- The job: close the top of a small drone's folding arm over two 0.5 mm motor leads, and stop the motor from lifting out.
- Needed: 800,000 a year, fitted by hand without screws.
- Measured from the arm's pivot axis, x outward, z from the ground:
  - The arm below is an open trough, 6 wide, rim at z 19.6. Up to x 2.2 its side walls rise to z 20.65.
  - Its floor, z 17.7 to 19.0, has a 1.64 mm hole at x 13.7.
  - A lug at its outer end, 2.2 wide, reaches 4.6 from the motor axis; its underside is at z 18.3.
  - The motor stands at x 19: 6.0 across, top at z 25.4. A propeller hub 3.1 across turns above it from z 26.4.
  - The pivot boss is 2.9 across; the ear above it is at z 21.75.
- Landing lifts the motor end with 5.5 N; both halves should share it.

Two loose halves would slide on each other as the arm bends, so this one is keyed at both ends. Its walls butt on the arm's raised walls at the root, and a 1.6 mm peg enters the hole at x 13.7.

It is an ABS moulding parted at z 19.6, with 1.05 mm beam walls and its top at z 21.7, just under the ear. Over the motor it rises into a cap with a 5.0 mm hole. That clears the hub but not the 6 mm can, which has 0.2 mm of play beneath the lip.

The clip is a bar on two legs that snaps 0.3 mm over the lug. Joined to the cap all the way down, the legs would be too stiff, so the wall behind them is open up to z 22.4. That leaves about 4.5 mm to bend: 1.5 × 1.0 × 0.3/4.5² is 2.2 % strain, fair for a clip that is closed once. The cavity forms the bar through the window between the legs, so no slide is needed.

CAD program (CadQuery, mm):

```python
"""Arm cover."""

from math import cos, radians, sin, tan
import cadquery as cq

SEAM = 19.6
REVEAL_H, REVEAL_DEEP = 0.2, 0.12  # the fine groove along the arm's seam
BOSS_D = 2.9
PIVOT_PLAY = 0.2
ARM_L, ARM_W, ARM_BOTTOM, ARM_TOP, ARM_WALL = 19.0, 6.0, 17.7, 21.7, 1.05
ARM_FLOOR, ARM_CEILING = ARM_BOTTOM + 1.3, ARM_TOP - ARM_WALL
ROOT_D = 6.4
ROOT_FLAT = 3.0
EYE_D = BOSS_D + PIVOT_PLAY
KEY_X, KEY_PLAY, PEG_X, PEG_D, PEG_BOSS = 2.2, 0.04, 13.7, 1.6, 2.4  # a step in the seam at the root and a peg at the pod key the halves into one beam
SPINE_W, SPINE_END = 1.2, 8.0
POD_D = 8.4
POD_DRAFT = 0.8
POD_FLAT, POD_FLAT_W = 4.6, 5.6
RIM_D, RIM_H, RIM_GAP = 9.5, 0.7, 6.2
CAP_TOP, CAP_HOLE = 26.6, 5.0
CLIP_SPAN, CLIP_WINDOW = 30, 16  # degrees to each side; the legs between them have the least wall
CLIP_T, CLIP_TOP, CLIP_BOTTOM, CLIP_BAR, CLIP_IN = 1.0, 23.4, 17.2, 1.0, POD_D / 2 + 0.1
CLIP_ROOT, CLIP_RELIEF = 22.4, 2  # up to here the cap's wall is open behind each leg, and by so many degrees beside it, so that it bends over 4.5 mm
MOTOR_D, MOTOR_L, MOTOR_SEAT = 6.0, 17.0, 8.4
MOTOR_TOP = MOTOR_SEAT + MOTOR_L
MOTOR_PLAY = 0.2


def slope(degrees):
    return tan(radians(degrees))


def block(x0, x1, width, start, end):
    """A box from x0 to x1 and from start to end, centred across the arm."""
    return cq.Workplane(origin=(x0, 0, start)).box(x1 - x0, width, end - start, centered=(False, True, False))


def taper(diameter, start, end, draft, x=0):
    """An upright pin that has its diameter at height start, and narrows by the draft toward end."""
    height = abs(end - start)
    way = cq.Vector(0, 0, 1 if end > start else -1)
    return cq.Workplane(obj=cq.Solid.makeCone(diameter / 2, diameter / 2 - height * slope(draft), height, cq.Vector(x, 0, start), way))


def beam():
    """The upper half of an arm's beam, with its round root; a flat on that keeps the gate's stub inside the circle."""
    return (
        cq.Workplane(origin=(0, 0, SEAM))
        .circle(ROOT_D / 2)
        .extrude(ARM_TOP - SEAM)
        .union(block(0, ARM_L - 2.4, ARM_W, SEAM, ARM_TOP))
        .faces(">Z")
        .edges()
        .fillet(0.3)
        .cut(block(-ARM_L, -ROOT_FLAT, ARM_L, SEAM - 1, ARM_TOP + 1))
    )


def lead_way():
    """The leads' room from the seam to the ceiling: along the beam and round the boss."""
    return (
        cq.Workplane(origin=(0, 0, SEAM))
        .circle(ROOT_D / 2 - ARM_WALL)
        .extrude(ARM_CEILING - SEAM)
        .union(block(0, ARM_L - 3.2, ARM_W - 2 * ARM_WALL, SEAM, ARM_CEILING))
    )


def root_step(play=0.0):
    """At the root the side walls belong to the lower half, up to the ceiling; the cover's walls butt on them."""
    return (
        cq.Workplane("XZ")
        .polyline([(-ARM_L, SEAM), (KEY_X + play + 0.1, SEAM), (KEY_X + play, ARM_CEILING), (-ARM_L, ARM_CEILING)])
        .close()
        .extrude(ARM_L, both=True)
    )


def pod_section(z, diameter, flat, width, corner):
    return (
        cq.Sketch()
        .push([(-flat / 2, 0)])
        .rect(flat, width)
        .reset()
        .vertices()
        .fillet(corner)
        .reset()
        .circle(diameter / 2)
        .clean()
        .moved(cq.Location(cq.Vector(ARM_L, 0, z)))
    )


def pod_skin(end):
    """The pod from the seam to end: round, with a flat that faces the arm and hides the leads."""
    less = (end - SEAM) * slope(POD_DRAFT)
    sections = [
        pod_section(z, POD_D - 2 * k, POD_FLAT - k, POD_FLAT_W - 2 * k, 0.8 - k)
        for z, k in ((SEAM, 0), (end - 0.25, less), (end, less + 0.2))
    ]
    return cq.Workplane().placeSketch(*sections).loft(ruled=True)


def pod_bore(rows):
    """The inside of a pod through rows of height, bore and the draft's step: the motor's room, with a corner for each lead."""
    sections = [pod_section(z, d, POD_FLAT - ARM_WALL - k, POD_FLAT_W - 2 * (ARM_WALL + k), 0.3) for z, d, k in rows]
    return cq.Workplane().placeSketch(*sections).loft(ruled=True)


def rim(end):
    return (
        taper(RIM_D, SEAM, end, 8, ARM_L)
        .cut(block(0, ARM_L - 3, 12, SEAM, end))
        .cut(block(ARM_L, 30, RIM_GAP, SEAM, end))
    )


def beam_reveals():
    length = ARM_L - POD_FLAT + 0.6 - KEY_X
    return (
        cq.Workplane(origin=(KEY_X, ARM_W / 2 - REVEAL_DEEP, SEAM))
        .box(length, REVEAL_DEEP + 1, REVEAL_H, centered=False)
        .mirror("XZ", union=True)
    )


def cap_room():
    return pod_bore([(SEAM, MOTOR_D + 0.25, 0), (MOTOR_TOP + MOTOR_PLAY, MOTOR_D + 0.15, 0.09)])


def sector(first, last, start, end, draft=0.0):
    """A wedge of the pod's wall and the room outside it, between two angles from the arm's axis.

    It leans along its middle, which moves both its sides in by the draft.
    """
    corners = [
        cq.Vector(ARM_L + reach * cos(radians(turn)), reach * sin(radians(turn)), start)
        for reach, turn in ((2, first), (POD_D, first), (POD_D, last), (2, last))
    ]
    middle, half = radians((first + last) / 2), radians((last - first) / 2)
    shift = (end - start) * slope(draft) / sin(half)
    way = cq.Vector(shift * cos(middle), shift * sin(middle), end - start)
    return cq.Workplane(obj=cq.Solid.extrudeLinear(cq.Wire.makePolygon(corners, close=True), [], way))


def clip_window(top):
    return sector(-CLIP_WINDOW, CLIP_WINDOW, CLIP_BOTTOM + CLIP_BAR, top, -0.5)


def clip_reliefs():
    """The openings in the cap's wall behind the clip's legs."""
    return sector(CLIP_WINDOW - CLIP_RELIEF, CLIP_SPAN + CLIP_RELIEF, SEAM, CLIP_ROOT, 0.5).mirror("XZ", union=True)


def spine_section(z, grow):
    x0, x1 = KEY_X - 0.2, SPINE_END
    return (
        cq.Sketch()
        .rect(x1 - x0 + 2 * grow, SPINE_W + 2 * grow)
        .vertices()
        .fillet(0.4 + grow)
        .moved(cq.Location(cq.Vector((x0 + x1) / 2, 0, z)))
    )


lean = (CLIP_ROOT - CLIP_BOTTOM) * slope(0.5)
clip = (
    cq.Workplane("XZ", origin=(ARM_L, 0, 0))
    .polyline([
        (CLIP_IN + 0.25, CLIP_BOTTOM), (CLIP_IN + CLIP_T, CLIP_BOTTOM), (CLIP_IN + CLIP_T - lean, CLIP_ROOT), (CLIP_IN - 0.3, CLIP_TOP),
        (CLIP_IN - 0.6, CLIP_TOP), (CLIP_IN - 0.6, CLIP_ROOT), (CLIP_IN - lean, CLIP_ROOT), (CLIP_IN, CLIP_BOTTOM + 0.4),
    ])
    .close()
    .revolve(360, (0, 0, 0), (0, 1, 0))
    .intersect(sector(-CLIP_SPAN, CLIP_SPAN, CLIP_BOTTOM, 25, 0.5))
    .cut(clip_window(25))
)

cover = (
    beam()
    .cut(beam_reveals())
    .union(pod_skin(CAP_TOP))
    .union(rim(SEAM + RIM_H))
    .cut(clip_reliefs())
    .union(clip)
    .cut(cq.Workplane(origin=(ARM_L, 0, CAP_TOP)).circle(CAP_HOLE / 2).extrude(-2))
)

# the way of the leads, a spine, the pivot's eye and the peg
spine = (
    cq.Workplane()
    .placeSketch(spine_section(SEAM, 0), spine_section(ARM_CEILING, (ARM_CEILING - SEAM) * slope(1)))
    .loft(ruled=True)
)
peg = (
    cq.Workplane(origin=(PEG_X, 0, ARM_BOTTOM + 0.05))
    .circle(PEG_D / 2)
    .extrude(SEAM - ARM_BOTTOM - 0.05)
    .faces("<Z")
    .edges()
    .chamfer(0.3)
)
cover = (
    cover.cut(lead_way())
    .cut(cap_room())
    .cut(root_step(KEY_PLAY))
    .union(spine)
    .copyWorkplane(cq.Workplane(cq.Plane((0, 0, ARM_CEILING), (1, 0, 0), (0, 0, -1))))
    .pushPoints([(0, 0)])
    .cskHole(EYE_D, EYE_D + 0.6, 90, ARM_WALL)
    .union(taper(PEG_BOSS, ARM_CEILING, ARM_FLOOR + 0.1, 1, PEG_X))
    .union(peg)
)

result = cover
```
